In a mercury electrode, of which 400 are built a year, this coin-turned screw sets the height of a small gas-worked needle valve and houses its 6.92 mm plunger and 6 mm spring. Heights count from the block's underside: the block's bore is 14 mm from 18.5 to 25, with nitrogen of up to 1.2 bar entering from the side at 20.5; above it a stainless ring has an M16 × 1 thread to 29.5 and a retaining ring of 14.5 mm bore, its underside at 29.55. A PTFE cap of 10 mm bore, with its web's upper face at 15 and an inward lip of 9.4 mm from 18.15 to 19.3, must snap onto the screw; gas must reach the plunger at any setting, the plunger needs a stop at 27, and the screw may travel only 0.2 down and 0.8 up.

Acetal runs in the stainless thread without galling, and it turns to the fine steps that this screw needs.

The nose is 9.95 mm thick, tapered at its end, with a 9.3 mm groove behind, so the PTFE cap is pushed on and its lip snaps in. The nose's end face backs the web when the mercury lifts it.

For gas at any angle, the screw is cut back to 12 mm between 19.3 and 21.8. This ring-shaped room always faces the port, and one 1.5 mm cross hole leads from it to the 7 mm bore, which ends at 27 as the plunger's stop. An O-ring at 23.1 seals above it.

The threaded collar limits the travel by itself. Its lower shoulder stands at 25.2, 0.2 above the block, and its top at 28.75, 0.8 below the retaining ring. A 13.6 mm neck passes through that ring to 31 and carries a coin slot 1.6 wide and 2 deep.

CAD program (CadQuery, mm):

```python
"""Needle screw. The membrane snaps over its nose, which backs the web. Its shoulder meets the body before the needle can be forced on the glass,
and the top of its thread meets the retaining ring before a seal leaves its bore."""

import cadquery as cq

RING_Z = (25, 31)
RETAINER, RETAINER_GROOVE, SCREW_RISE, SCREW_NECK = (14.5, 16.8, 0.45), (29.5, 30), 0.8, 13.6
RETAINER_Z = RETAINER_GROOVE[1] - RETAINER[2]
SCREW_COLLAR = RETAINER_Z - SCREW_RISE
SEAL_BORE = 14
CONTROL_Z = 20.5
SCREW_TOP = 31
SCREW_STOP = 0.2
SCREW_BORE = 7
CEILING_Z = 27
COIN_SLOT = (1.6, 2)
MEMBRANE_Z = 15
MEMBRANE_D = 10
BACKING = 0.12
SKIRT_LIP = (18.15, 19.3)
BARB = 0.3
SCREW_SEAL = 23.1


def ring_groove(r, z, deep, wide):
    """The corners of an O-ring's groove, from below."""
    return [(r, z - wide / 2), (r - deep, z - wide / 2), (r - deep, z + wide / 2), (r, z + wide / 2)]


SCREW_SHOULDER = RING_Z[0] + SCREW_STOP

r, nose, neck, bore = SEAL_BORE / 2 - 0.1, MEMBRANE_D / 2 - 0.025, MEMBRANE_D / 2 - BARB - 0.05, SCREW_BORE / 2
(barb, shoulder), gallery = SKIRT_LIP, CONTROL_Z + 1.3

section = [
    (neck, MEMBRANE_Z), (nose, MEMBRANE_Z + 1), (nose, barb - 0.05), (neck, barb - 0.05),
    (neck, shoulder), (r - 0.9, shoulder), (r - 0.9, gallery),
    (r - 0.2, gallery), (r, gallery + 0.2),
    *ring_groove(r, SCREW_SEAL, 0.75, 1.4),
    (r, SCREW_SHOULDER), (8 - 0.3, SCREW_SHOULDER), (8, SCREW_SHOULDER + 0.3),
    (8, SCREW_COLLAR), (SCREW_NECK / 2, SCREW_COLLAR),
    (SCREW_NECK / 2, SCREW_TOP - 0.4), (SCREW_NECK / 2 - 0.4, SCREW_TOP),
    (0, SCREW_TOP), (0, CEILING_Z), (bore, CEILING_Z), (bore, MEMBRANE_Z + BACKING),
]
screw = cq.Workplane("XZ").polyline(section).close().revolve(360, (0, 0), (0, 1))

control_hole = cq.Workplane("XZ", origin=(0, 0, CONTROL_Z)).circle(1.5 / 2).extrude(r)
coin_slot = cq.Workplane("XY", origin=(0, 0, SCREW_TOP)).rect(18, COIN_SLOT[0]).extrude(-COIN_SLOT[1])

result = screw.cut(control_hole).cut(coin_slot)
```
